This hollow shaft carries a robot's forearm and lets it roll, with up to 12 kN m of bending and 2.2 kN m of torque. Measured back from its front face, a seal runs on a 210 mm diameter at 40 to 55 mm, taper roller bearings of 130 and 110 mm bore sit at 65 to 110 and 438 to 476 mm, a gear of 100 mm bore at 498 to 542 mm, and a 75 mm seal at 612 to 622 mm. The forearm tube bolts to the front face with twelve M12 screws on a 184 mm circle, an 8 mm dowel on the same circle and a 140 mm spigot 6 mm long. A cable liner of 50 mm outside passes right through, held by a bush in a 62 mm bore, 20 mm deep, at the rear end and by a ring of 140 mm outside and 10.8 mm thickness behind the spigot. To set the roll axis's zero, an 8 mm gauge pin enters the flange's rim 12 mm deep, 15 mm behind the front face and a quarter turn from the dowel, and 300 shafts are needed a year.

Turned from solid steel, this would start as a 173 kg bar and end at about 34 kg. I cast it hollow in ductile iron with machining stock, then turn its seats in one chucking and grind them.

The thinnest stretch between the bearings is 116 mm outside and 84 mm inside. Even the full 12 kN m gives 12,000,000 / 111,000 = 108 MPa there. The bore narrows to 60 mm at the rear, where the seats get smaller.

Diameters step down from the front, so everything slides on from the rear. The front bearing goes on first, against the flange's shoulder. A wheel can't grind a sharp corner there, and the greatest bending could start a crack in it. So the seat meets that shoulder in a 2 mm radius, which clears the bearing's own 2.5 mm corner, and the gear's seat meets its shoulder in one of 0.8 mm, which clears the gear's 1 mm chamfer. An M110 × 2 thread sets the bearings' preload, and a separate M95 × 2 thread holds the gear, so fitting the gear can't disturb the preload. The gear's seat has a shrink fit, backed by a 20 mm key.

CAD program (CadQuery, mm):

```python
"""Forearm shaft. It lies along z, with its front face at z = 330 and its rear end at z = -305."""

import math
import cadquery as cq

PITCH = {12: 1.75}

PRESS = 0.02
SHRINK = 0.04
RACE = 0.007
DOWEL = (8, 20)
DOWEL_IN = 10
GAUGE = 8

MAIN_KEY = (20, 12, 40)
GEAR_FLOOR = -168
REAR_CONE = -146
SHAFT_TAIL = -305
SHAFT_FACE = 330
MAIN_GEAR_AT = -212
SEAL_LAND, RING_SEAT, BUSH_SEAT = 272, 17, 20
FOREARM_SHAFT = [
    (31, SHAFT_TAIL, 1), (37.5, SHAFT_TAIL, 2), (37.5, -234), (47.5, -234, 1.5), (47.5, -214), (46, -214), (46, -210), (50 + SHRINK, -210, 1), (50 + SHRINK, GEAR_FLOOR),
    (55, GEAR_FLOOR, 1.2), (55, REAR_CONE - 2), (53.5, REAR_CONE - 2), (53.5, REAR_CONE + 3), (55 + RACE, REAR_CONE + 3), (55 + RACE, REAR_CONE + 43), (58, REAR_CONE + 53),
    (58, 205), (65 + PRESS, 218), (65 + PRESS, 265), (80, 265, 1), (80, SEAL_LAND), (105, SEAL_LAND, 2), (105, SHAFT_FACE, 1), (70, SHAFT_FACE, 1), (70, SHAFT_FACE - RING_SEAT), (42, SHAFT_FACE - RING_SEAT),
    (42, -90), (30, -140), (30, SHAFT_TAIL + BUSH_SEAT), (31, SHAFT_TAIL + BUSH_SEAT)]
# Where the seats of the front bearing and the gear meet their shoulders, and the radius there: it clears the bearing's corner of 2.5 and the gear's chamfer of 1
SEAT_CORNERS = [(265, 2), (GEAR_FLOOR, 0.8)]
TUBE_CIRCLE = 92


def chamfered(profile):
    """The points (r, h) of a turned profile; a third number chamfers that corner."""
    points = []
    for k, corner in enumerate(profile):
        here = cq.Vector(*corner[:2])
        if len(corner) == 3:
            near = [cq.Vector(*profile[(k + s) % len(profile)][:2]) for s in (-1, 1)]
            points += [here + (n - here).normalized() * corner[2] for n in near]
        else:
            points.append(here)
    return [(p.x, p.y) for p in points]


def turned(points):
    return cq.Workplane("XZ").polyline(points).close().revolve(360, (0, 0, 0), (0, 1, 0))


def tap_drill(d):
    return round(d - PITCH[d] + 0.01, 1)


def drill(wall):
    """A hole as its tool leaves it, with its mouth at the origin and a drilled tip below the wall (r, h)."""
    r, end = wall[-1]
    return turned([(0, 2), *wall, (0, end - r * math.tan(math.radians(31)))]).val()


def tapped(d, depth):
    r = tap_drill(d) / 2
    return drill([(d / 2, 2), (d / 2, -depth), (r, -depth), (r, -depth - 2 * PITCH[d])])


def reamed(d, depth):
    return drill([(d / 2, 2), (d / 2, -depth - 1)])


shaft = turned(chamfered(FOREARM_SHAFT))
for z, r in SEAT_CORNERS:  # the smallest circle in the shoulder's plane is the corner
    shaft = (
        shaft.edges("%CIRCLE")
        .filter(lambda e: abs(e.Center().z - z) < 0.1)
        .sort(lambda e: e.radius())[0]
        .fillet(r)
    )

key_floor = 50 - 0.6 * MAIN_KEY[1]
keyway = (
    cq.Workplane("YZ", origin=(key_floor, 0, MAIN_GEAR_AT + 23))
    .slot2D(MAIN_KEY[2], MAIN_KEY[0], 90)
    .extrude(60 - key_floor)
)

thread = tapped(12, 30)
threads = (
    cq.Workplane("XY", origin=(0, 0, SHAFT_FACE))
    .polarArray(TUBE_CIRCLE, 15, 360, 12)
    .eachpoint(lambda loc: thread.moved(loc), useLocalCoordinates=True)
)
dowel = cq.Workplane(obj=reamed(DOWEL[0], DOWEL_IN)).translate((TUBE_CIRCLE, 0, SHAFT_FACE))
gauge = (
    cq.Workplane(obj=reamed(GAUGE, 12))
    .rotate((0, 0, 0), (1, 0, 0), -90)
    .translate((0, 105, 315))
)

result = shaft.cut(keyway).cut(threads).cut(dowel).cut(gauge)
```
